We need the pinion for a tiny servo motor, 20,000 a year. Heights are from the motor's front face.

- **Shaft:** 1 mm with a knurled end, ending at 2.25 mm. The motor's nose round it is 0.8 mm high and stands still.
- **Wheel to drive:** 62 teeth, module 0.2, 20° pressure angle, profile shift −0.4, on an axis 7.2 mm away. It is plastic, and its teeth lie from 1.0 to 1.8 mm.
- **Room:** a round pocket 2.9 mm across, closed at 2.5 mm.
- **Duty:** up to 22,000 rpm, reversing constantly, and 2.5 mN m at stall.

The rotor's bearings are small, and the shaft must not be hammered or pressed on hard.

The centres fix the teeth: 2 × 7.2 / 0.2 − 62 = 10. With so few, plain teeth would be undercut, so the profile is shifted by +0.4 to match the wheel's −0.4. The tips come to 2.5 mm and leave about 0.2 mm in the pocket.

Drawn brass pinion wire already has the teeth. Each piece is only faced, drilled, parted off and reamed, which is far less work than cutting 0.2 module teeth one by one.

The rim under the teeth is thin: (1.6 − 1.02) / 2 = 0.29 mm. A press fit could split it and would thrust on the rotor. So the bore is 1.02 mm, slides over the knurl and is locked with retaining compound. The load is small, 2.5 N at the teeth.

At 1.3 mm long, it starts 0.15 mm above the nose and ends level with the shaft, covering the wheel's whole face.

The model, in CadQuery:

```python
"""Motor pinion. Its lower end lies on z = 0, which is 0.95 mm above the motor's front face."""

from math import acos, cos, hypot, pi, radians, sin, tan
import cadquery as cq

MODULE = 0.2
PINION_TEETH = 10
PINION_SHIFT = 0.4
PINION_TIP = 2.5
PINION_ROOT = 1.6
BACKLASH = 0.04
PRESSURE_ANGLE = 20
PINION_FACE = 1.3
PINION_BORE = 1.02


def polar(r, angle):
    return (r * cos(angle), r * sin(angle))


def teeth():
    """Involute outline of the pinion, with a tooth on +x. The roots are fully round."""
    m, count = MODULE, PINION_TEETH
    alpha, pitch = radians(PRESSURE_ANGLE), 2 * pi / count
    base, tip, root = m * count / 2 * cos(alpha), PINION_TIP / 2, PINION_ROOT / 2
    thickness = m * (pi / 2 + 2 * PINION_SHIFT * tan(alpha)) - BACKLASH / 2

    def slope(radius):
        return acos(min(1, base / radius))

    def half(radius):
        return thickness / (m * count) + tan(alpha) - alpha - tan(slope(radius)) + slope(radius)

    foot = root
    for _ in range(20):  # the flanks end where the root's round is tangent to them
        gap = pitch / 2 - half(foot)
        foot = (foot + root * cos(slope(foot) + gap) / (cos(slope(foot)) - sin(gap))) / 2
    flank = [base * hypot(1, tan(slope(foot)) * (1 - k / 4) + tan(slope(tip)) * k / 4) for k in range(5)]

    outline = cq.Workplane("XY").moveTo(*polar(foot, -half(foot)))
    for k in range(count):
        middle = k * pitch
        rising = [polar(f, middle - half(f)) for f in flank]
        falling = [polar(f, middle + half(f)) for f in reversed(flank)]
        outline = (
            outline.lineTo(*rising[0])
            .threePointArc(rising[1], rising[2])
            .threePointArc(rising[3], rising[4])
            .threePointArc(polar(tip, middle), falling[0])
            .threePointArc(falling[1], falling[2])
            .threePointArc(falling[3], falling[4])
            .lineTo(*polar(foot, middle + half(foot)))
            .threePointArc(polar(root, middle + pitch / 2), polar(foot, middle + pitch - half(foot)))
        )
    return outline.close()


def make_motor_pinion():
    return teeth().extrude(PINION_FACE).faces(">Z").workplane(origin=(0, 0, 0)).hole(PINION_BORE)


result = make_motor_pinion()
```
